9,600 a year: the small connector that joins wall and roof panels of a drone's cage. Each drone has 32, and I want a single part for all of them.

The panels are 2 mm laminate. Measure from the fold line where their middle planes meet. Both panels end 4 mm short of it. The angle between them is 102.6° at the sides and 104.6° at the ends. Each panel has a slot, 4.2 mm long and 1.5 mm wide, starting 7 mm from the fold, for a cable tie 2.5 mm wide and 1 mm thick. Crews must be able to free a broken panel with snips and fit a new one on site.

The connectors are the first thing to touch a wall. When the drone flies flat into one, eight share the blow, about 120 N each, square to the panel. Indoor use, with dust and frequent scrapes.

At this number a mould pays, and PA6 is tough enough for parts that scrape along walls.

The clip has two slotted legs at 103.6 degrees, midway between the two folds. Each slot is 2.3 mm wide and 7.5 mm deep, so a 2 mm panel can tilt by about 2 degrees in it. Each fold is only 1 degree off, and one part fits all.

A tie round each leg passes through the clip beside the panel's edge and through the panel's slot. It hooks a 3 mm strip of panel and pulls it against the slot's floor. The tie lies in a bed 0.7 mm deep, so only 0.3 mm of it stands out to be scraped.

The legs are 5.4 mm thick, 8 mm wide and 11.5 mm long, with a rounded knuckle between them. As the tie stands out, a 120 N blow lands on it first and passes to the panel through the strip of jaw under its bed. That strip bears on 2.5 x 2.35 mm, or 5.9 mm², so it sees about 20 MPa. Moist PA6 yields at some 40 MPa, so it holds. For the mould, the sides have 1 degree of draft, and the tie passages flare so that two slides can draw at right angles.

The model, in CadQuery:

```python
"""Corner clip. Two slotted legs about a fold; a tie round each leg draws its panel onto the floor of the slot."""

import math
import cadquery as cq

FOLD_GAP = 4                     # a panel's edge stands this far from the fold
CLIP_WIDTH, CLIP_LEG, JAW, CLIP_SLOT = 8, 11.5, 2.7, 2.3
CLIP_HALF_ANGLE, KNUCKLE, KNUCKLE_GROOVE = 51.8, 3.4, 0.7
TIE_GRIP = 4.7
TIE_SPAN = 3
TIE_WAY = (3.1, 1.3)
DRAFT = 1                        # of the moulded clip, in degrees


def polar(radius, angle, centre=(0, 0)):
    return centre[0] + radius * math.cos(math.radians(angle)), centre[1] + radius * math.sin(math.radians(angle))


def clip_passages(reach=JAW + 1):
    """Two holes and a sunk bed for the tie of one leg, open outward to reach; they flare so that the two slides can draw at right angles."""
    flare = (reach + JAW) * math.tan(math.radians(CLIP_HALF_ANGLE - 45 + DRAFT))
    bed = TIE_GRIP - JAW
    passages = (
        cq.Workplane("XY")
        .moveTo(FOLD_GAP + TIE_SPAN / 2, (bed + reach) / 2)
        .rect(TIE_SPAN, reach - bed)
        .extrude(TIE_WAY[0] / 2, both=True)
    )
    for start in (FOLD_GAP - TIE_WAY[1], FOLD_GAP + TIE_SPAN):
        hole = (
            cq.Workplane("XY")
            .polyline([(start, -JAW - 0.1), (start + TIE_WAY[1], -JAW - 0.1), (start + TIE_WAY[1] + flare, reach), (start, reach)])
            .close()
            .extrude(TIE_WAY[0] / 2, both=True)
        )
        passages = passages.union(hole)
    return passages


def knuckle_groove(reach=JAW + 1):
    """The half of the groove over the knuckle that runs into one leg's tie passage, open outward to reach."""
    floor, radius, mitre = JAW - KNUCKLE_GROOVE, KNUCKLE - KNUCKLE_GROOVE, 180 - CLIP_HALF_ANGLE
    centre = polar((JAW - KNUCKLE) / math.sin(math.radians(CLIP_HALF_ANGLE)), mitre)
    return (
        cq.Workplane("XY")
        .moveTo(FOLD_GAP, floor)
        .lineTo(centre[0], floor)
        .threePointArc(polar(radius, (90 + mitre) / 2, centre), polar(radius, mitre, centre))
        .lineTo(*polar(reach / math.sin(math.radians(mitre)), mitre))
        .lineTo(FOLD_GAP, reach)
        .close()
        .extrude(TIE_WAY[0] / 2, both=True)
    )


passages, mitre = [clip_passages(), knuckle_groove()], JAW / math.sin(math.radians(CLIP_HALF_ANGLE))

# one slotted leg, from its inner tip round the slot to its outer tip
leg = [
    polar(y, CLIP_HALF_ANGLE + 90, polar(x, CLIP_HALF_ANGLE))
    for x, y in [
        (CLIP_LEG, -JAW),
        (CLIP_LEG, -CLIP_SLOT / 2),
        (FOLD_GAP, -CLIP_SLOT / 2),
        (FOLD_GAP, CLIP_SLOT / 2),
        (CLIP_LEG, CLIP_SLOT / 2),
        (CLIP_LEG, JAW),
    ]
]
section = (
    cq.Sketch()
    .polygon([(-mitre, 0), *[(x, -y) for x, y in reversed(leg)], (mitre, 0), *leg, (-mitre, 0)])
    .vertices()
    .filter(lambda v: FOLD_GAP < v.Center().Length < CLIP_LEG)
    .fillet(0.15)
    .reset()
    .vertices(cq.selectors.NearestToPointSelector((mitre, 0, 0)))
    .fillet(0.5)
    .reset()
    .vertices("<X")
    .fillet(KNUCKLE)
    .reset()
    .vertices()
    .filter(lambda v: v.Center().Length > CLIP_LEG)
    .fillet(0.5)
    .reset()
)

clip = (
    cq.Workplane("XY")
    .placeSketch(section)
    .extrude(CLIP_WIDTH / 2, taper=DRAFT)
    .mirror("XY", union=True)
)
for turn in (0, 180):
    for passage in passages:
        clip = clip.cut(
            passage
            .rotate((0, 0, 0), (0, 0, 1), CLIP_HALF_ANGLE)  # x along the leg, y out of the cage
            .rotate((0, 0, 0), (1, 0, 0), turn)
        )

result = clip
```
